Links the drive of a pipette to its piston. It slides without turning: 14 mm up and 13 mm down from home, pushing down with up to 65 N.

All heights are from its lower end, at home. A turning brass nut, M3 x 0.5, lies at 25.5 to 35.5. An optical sensor needs to see the upper end at 43. A 2 mm cross pin at height 9 must sit tight in it; the pin runs in fixed slots. Below the nut it moves in a bore of 7.0 mm. A spring in that bore, 6.6 outside and 5.6 inside, pushes the spindle up and must bear on it 7.2 above the lower end.

The piston comes from below. It is 3.5 mm across, with an M2.5 stud 4.6 long behind a 90° cone, and has to sit on the axis each time it is refitted after cleaning. We make 20,000 pipettes a year.

Refitting the piston true is what shapes the lower end. A thread alone does not centre, so the M2.5 hole opens into a 90° cone, 4.1 mm wide at its mouth, cut in the same chucking as the head. The piston's cone seats 0.3 mm inside it.

Stainless 303 turns well and does not rust. The head is 5.2 mm across, to fit inside the spring. At 7.2 a shoulder of 6.6 takes the spring and is thick enough for the cross hole, 1.98 mm for a press fit on the pin. The shoulder ends at 11, so at the top of the stroke it stops 0.5 short of the nut.

The M3 thread runs from a relief to the upper end at 43. The relief, 2.3 mm across, is the weakest section: 65 N on 4.15 mm² is 16 MPa.

The model, in build123d:

```python
"""Spindle. The piston screws into a cone in its head; the piston spring bears under its shoulder."""

from build123d import *

CUT = Mode.SUBTRACT
SPINDLE_D = 3
HEAD_D = 5.2
HEAD_L = 11
SHOULDER_D = 6.6
SHOULDER_UP = 7.2
SPINDLE_RELIEF = (2.3, 1.2)
SPINDLE_L = 43
PIN_HOLE = 1.98
PIN_UP = 9
STUD_D = 2.5
STUD_PITCH = 0.45
STUD_L = 4.6
SEAT_D = 4.1
STUD_HOLE = STUD_L + 1.1


def turned(*points):
    """A round body about Z from its outline as (radius, height)."""
    with BuildPart() as part:
        with BuildSketch(Plane.XZ):
            Polygon(*points, align=None)
        revolve(axis=Axis.Z)
    return part.part


r, head, shoulder, stud, core, (neck_d, neck_l) = SPINDLE_D / 2, HEAD_D / 2, SHOULDER_D / 2, STUD_D / 2, (STUD_D - STUD_PITCH) / 2, SPINDLE_RELIEF
with BuildPart() as part:
    add(turned((0, 0), (head - 0.2, 0), (head, 0.2), (head, SHOULDER_UP), (shoulder, SHOULDER_UP), (shoulder, HEAD_L), (neck_d / 2, HEAD_L), (neck_d / 2, HEAD_L + neck_l),
               (r, HEAD_L + neck_l), (r, SPINDLE_L - 0.3), (r - 0.3, SPINDLE_L), (0, SPINDLE_L)))
    add(turned((0, 0), (SEAT_D / 2, 0), (stud, SEAT_D / 2 - stud), (stud, STUD_HOLE), (core, STUD_HOLE), (core, STUD_HOLE + 0.9), (0, STUD_HOLE + 1.5)), mode=CUT)
    with Locations((0, 0, PIN_UP)):
        Cylinder(PIN_HOLE / 2, SHOULDER_D + 1, rotation=(90, 0, 0), mode=CUT)

result = part.part
```
